A furnace lid of about 0.5 kg rests by its own weight on a ceramic fibre collar, whose flat top is 116 mm across with a 62 mm bore, and this part holds the lid's soft fibre liner in its steel cup and takes the lid's fall. Measured up from the collar's top, the liner has a shoulder 112.2 mm across at 1 mm, with a lip 100 mm across that reaches down to the collar, and the cup, 116 mm across outside, has its lower edge at 3 mm and may be drilled. A hinge leaf 39 mm wide starts 17 mm up at the rear and a knob rod 18 mm up on the right; the cup is expected to reach 310 °C, and 3,000 lids are built a year.

Fibre landing on fibre would wear, so a steel face has to carry the lid and hold the liner up. An angle-shaped ring does both. It is spun in one piece from 1 mm DC01 sheet and gets heat-resistant paint.

- **Face:** the bore is 100.8 mm, 0.4 mm a side round the liner's lip. The flat land is 6 mm wide, about 2,000 mm², so the lid's 5 N presses the collar with only 0.0025 MPa.
- **Skirt:** it is 116.8 mm across inside, 0.4 mm a side over the cup. At 13 mm high it overlaps the cup by 10 mm and stays 4 mm below the hinge leaf.
- **Corner:** the inside radius is 2 mm, twice the sheet, which suits spinning. It ends 3 mm up, where the cup's edge begins, so the cup doesn't ride on the curve.
- **Holes:** three of 3.2 mm, 8 mm up, take 2.9 mm tapping screws into the cup. They lie 30°, 150° and 270° round from the front, clear of hinge and rod.

The part in FreeCAD (millimetres):

```python
"""Lid ring, drawn upside down: the face that lies on the collar is on top, at z = 0, and the lid's front is at +y."""

import FreeCAD as App
import Part
from FreeCAD import Vector

RING_R = 2
RING_PLAY = 0.4
LID_D = 116
LINER_D = 100
LID_RING_T, LID_SKIRT, LID_SCREWS, LID_SCREW_Z, LID_RING_HOLE = 1, 13, (30, 150, 270), 8, 3.2
FLIP = App.Placement(Vector(0, 0, 0), App.Rotation(Vector(1, 0, 0), 180))


def radial(angle, r, z):
    """A place on a cylinder, facing outward; the angle counts from the front."""
    turn = App.Placement(Vector(0, 0, 0), App.Rotation(Vector(0, 0, 1), angle))
    return turn * App.Placement(Vector(0, -r, z), App.Rotation(Vector(1, 0, 0), 90))


def holes(shape, d, places, depth):
    drill = Part.makeCylinder(d / 2, 2 * depth, Vector(0, 0, -depth))
    for place in places:
        shape = shape.cut(drill.transformed(place.toMatrix()))
    return shape


def rounded(d, bottom, top, r):
    """A cylinder with its top edge rounded."""
    body = Part.makeCylinder(d / 2, top - bottom, Vector(0, 0, bottom))
    rim = [e for e in body.Edges if abs(e.CenterOfMass.z - top) < 1e-3]
    return body.makeFillet(r, rim)


def cap(d, height, t, r, hole):
    """A spun cap: its top lies on z = 0, its skirt hangs down."""
    part = rounded(d, -height, 0, r + t)
    part = part.cut(rounded(d - 2 * t, -height, -t, r))
    return part.cut(Part.makeCylinder(hole / 2, height + 2, Vector(0, 0, -height - 1)))


LID_RING_D, LID_RING_BORE = LID_D + 2 * (RING_PLAY + LID_RING_T), LINER_D + 2 * RING_PLAY
LID_RING_HOLES = [FLIP * radial(a, LID_RING_D / 2, LID_SCREW_Z) for a in LID_SCREWS]

ring = cap(LID_RING_D, LID_SKIRT, LID_RING_T, RING_R, LID_RING_BORE)
ring = holes(ring, LID_RING_HOLE, LID_RING_HOLES, 2 * LID_RING_T)

result = ring
Part.show(result)
```
